- Purpose: fixed swivel pin between a radiator foot's plate and a moulded caster body.
- Datum: underside of the plate, z up.
- Plate: 1.5 mm steel with an 8.6 mm square hole, corners of 1 mm radius.
- Above it: M8 wing nut with a 5.6 mm high boss, tightened by hand to 2 N m. Nobody holds the stem meanwhile.
- Caster boss: 11.8 mm outside, from z = −5 to −33. Its moulded bore tapers from 7.75 mm at the top to 7.25 mm.
- Two sprung lips at the foot of the bore, from z = −33 to −31.5, close to 6.25 mm and must hold the caster on when the heater is lifted.
- Free depth below: to z = −37.
- Load: 180 N upward, 14 mm off the axis.
- Greased, indoors, up to 70 °C.
- 400,000 a year.

A turned pin would waste most of its bar at 400,000 a year, so this is cold-headed from C10C wire, with thread and groove rolled, then zinc plated.

The 14 mm collar, 5 mm thick, fills the space between plate and boss and takes the thrust. The offset load gives 180 × 14 = 2.5 N m, or about 61 MPa in the pin's 7.5 mm root. From there it narrows to 7 mm, following the bore's taper.

An 8.2 mm square neck keeps the stem from turning while the nut is tightened. It is only 1 mm high, less than the sheet, so the nut clamps the plate and not the neck. The stud stands 6.9 mm above the plate, enough for the whole nut. A groove 2.2 mm wide and 5.6 mm in diameter takes the lips.

CAD program (FreeCAD, mm):

```python
"""Stem."""

from math import radians, tan
import FreeCAD as App
import Part
from FreeCAD import Vector

plate_top = 57
sheet = 1.5
plate_under = plate_top - sheet
wheel_r = 19
stem_thread, stem_pitch, stud_length, stem_chamfer = 8, 1.25, 8.4, 0.7
neck_af, neck_r, neck_h, collar_d, collar_h = 8.2, 1.5, 1, 14, 5
pin_d, pin_head, pin_groove_w, pin_groove_d = 7, 4, 2.2, 5.6
blank_d, thread_start = stem_thread - 0.65 * stem_pitch, neck_h + stem_pitch
least_draft = 0.55
boss_foot = 3.5
boss_top = plate_under - collar_h - wheel_r
pin_groove_at = boss_top - boss_foot - 0.7
pin_length = pin_groove_at + pin_head
pin_root_d = pin_d + 2 * (pin_groove_at - 1) * tan(radians(least_draft))

tip, groove_z = -collar_h - pin_length, -collar_h - pin_groove_at
section = [
    (0, tip),
    (pin_d / 2 - stem_chamfer, tip),
    (pin_d / 2, tip + stem_chamfer),
    (pin_d / 2, groove_z - pin_groove_w / 2),
    (pin_groove_d / 2, groove_z - pin_groove_w / 2),
    (pin_groove_d / 2, groove_z + pin_groove_w / 2),
    (pin_d / 2, groove_z + pin_groove_w / 2),
    (pin_root_d / 2, -collar_h),
    (collar_d / 2, -collar_h),
    (collar_d / 2, 0),
    (blank_d / 2, 0),
    (blank_d / 2, thread_start),
    (stem_thread / 2, thread_start),
    (stem_thread / 2, stud_length - stem_chamfer),
    (stem_thread / 2 - stem_chamfer, stud_length),
    (0, stud_length),
]
neck = Part.makeBox(neck_af, neck_af, neck_h, Vector(-neck_af / 2, -neck_af / 2, 0))
upright = [e for e in neck.Edges if abs(e.tangentAt(e.FirstParameter).z) > 0.9]
neck = neck.makeFillet(neck_r, upright)
outline = Part.makePolygon([Vector(x, 0, z) for x, z in section + section[:1]])
stem = Part.Face(outline).revolve(Vector(0, 0, 0), Vector(0, 0, 1), 360)
stem = stem.fuse(neck).removeSplitter()

result = stem
Part.show(result)
```
